An electric gripper closes on small machined parts with 130 N, and needs a finger for each of its two sliding racks; the same finger, turned half round, serves both. Take zero where the gripping plane meets the rack's top face. The rack has M3 threads 7 mm deep, 14.5 mm to one side of the finger's middle, at 15.5 and 6.5 mm toward the other finger and 2.5 mm away from it. Its top face runs from 9 to 18 mm to that side; the other finger's rack lies likewise on the opposite side, with its top at the same level. Shut, the gripping faces meet, and the two feet must pass each other. The parts are held about 35 mm above the rack on a face some 20 mm high, and trays leave 8 mm of room behind that face near the tip. Each arm takes two, 8,000 a year.

Seen from the side the finger is one constant outline, so it is sawn from an extruded 7075-T6 profile and only its foot, tip and holes are machined, with stem and blade cut back 9.75 mm on one side to free the foot.

The stem rises 6 mm outside the gripping plane and then steps in, which leaves free space under the part. The upper blade is 6 mm thick, inside the tray's 8 mm. The stem is also 6 mm thick and 18.5 mm wide: 130 N at 35.5 mm gives 130 × 30.5/(18.5 × 6²/6) = 36 MPa where it leaves the foot.

The foot is 5 mm thick and reaches sideways to two of the rack's threads, 9 mm apart. Beside them a slanted notch is cut away, so the other finger's foot can pass when the gripper shuts; the metal left along the slant braces the stem. The foot reaches 9.25 mm to the side away from its screws, 0.25 mm over the other finger's rack, and with no gap in height a sharp edge would rub there, or catch the rack's end, as the gripper shuts. So the foot's lower edge on that side has a 1 mm chamfer, which clears the rack by 0.5 mm. The tip's side edges are chamfered 1.2 mm to enter between parts.

CAD program (FreeCAD, mm):

```python
"""Finger."""

import FreeCAD as App
import Part
from FreeCAD import Vector

CLEARANCE = {2: 2.4, 3: 3.4, 4: 4.5, 5: 5.5, 6: 6.6, 8: 9}
FINGER_WIDTH = 18.5
FINGER_TAB = 19
FINGER_FOOT = 5
FINGER_OUTLINE = ((-10, 0), (12, 0), (12, 19), (6, 27), (6, 45.5), (0, 45.5), (0, 25), (6, 16), (6, FINGER_FOOT), (-10, FINGER_FOOT))
RACK_HOLES = ((-15.5, -14.5), (-6.5, -14.5), (2.5, -14.5))
FINGER_HOLES = RACK_HOLES[1:]
FINGER_GUSSET = ((-14, -10), (-4, -10), (6, 10))
FINGER_TIP = 1.2
FINGER_RELIEF = 1  # the foot's lower edge clears the other finger's rack


def half_section(points, y=0):
    """The sketch of an outline, from its corners."""
    corners = [Vector(x, y, z) for x, z in points]
    return Part.Face(Part.makePolygon(corners + corners[:1]))


def drill(shape, places, diameter, depth):
    holes = [Part.makeCylinder(diameter / 2, depth, place - Vector(0, 0, depth)) for place in places]
    return shape.cut(holes)


finger = half_section(FINGER_OUTLINE, -FINGER_TAB).extrude(Vector(0, FINGER_TAB + FINGER_WIDTH / 2, 0))
finger = finger.cut(Part.makeBox(40, 20, 50, Vector(-20, -FINGER_WIDTH / 2 - 20, FINGER_FOOT))).removeSplitter()
relief = [
    e for e in finger.Edges
    if abs(e.CenterOfMass.z) < 1e-4 and abs(e.CenterOfMass.y - FINGER_WIDTH / 2) < 1e-4
]
finger = finger.makeChamfer(FINGER_RELIEF, relief)

# room for the other finger's foot, beside a gusset
corners = [Vector(x, y, 0) for x, y in FINGER_GUSSET + ((FINGER_GUSSET[0][0], FINGER_GUSSET[2][1]),)]
notch = Part.Face(Part.makePolygon(corners + corners[:1])).extrude(Vector(0, 0, FINGER_FOOT))
bend = Vector(*FINGER_GUSSET[1], FINGER_FOOT / 2)
notch = notch.makeFillet(2.5, [e for e in notch.Edges if e.CenterOfMass.distanceToPoint(bend) < 1e-4])
finger = finger.cut(notch).removeSplitter()

top = max(z for x, z in FINGER_OUTLINE)
tip = [
    e for e in finger.Edges
    if abs(e.CenterOfMass.z - top) < 1e-4 and abs(abs(e.CenterOfMass.y) - FINGER_WIDTH / 2) < 1e-4
]
finger = finger.makeChamfer(FINGER_TIP, tip)
finger = drill(finger, [Vector(x, y, FINGER_FOOT) for x, y in FINGER_HOLES], CLEARANCE[3], FINGER_FOOT)

result = finger.removeSplitter()
Part.show(result)
```
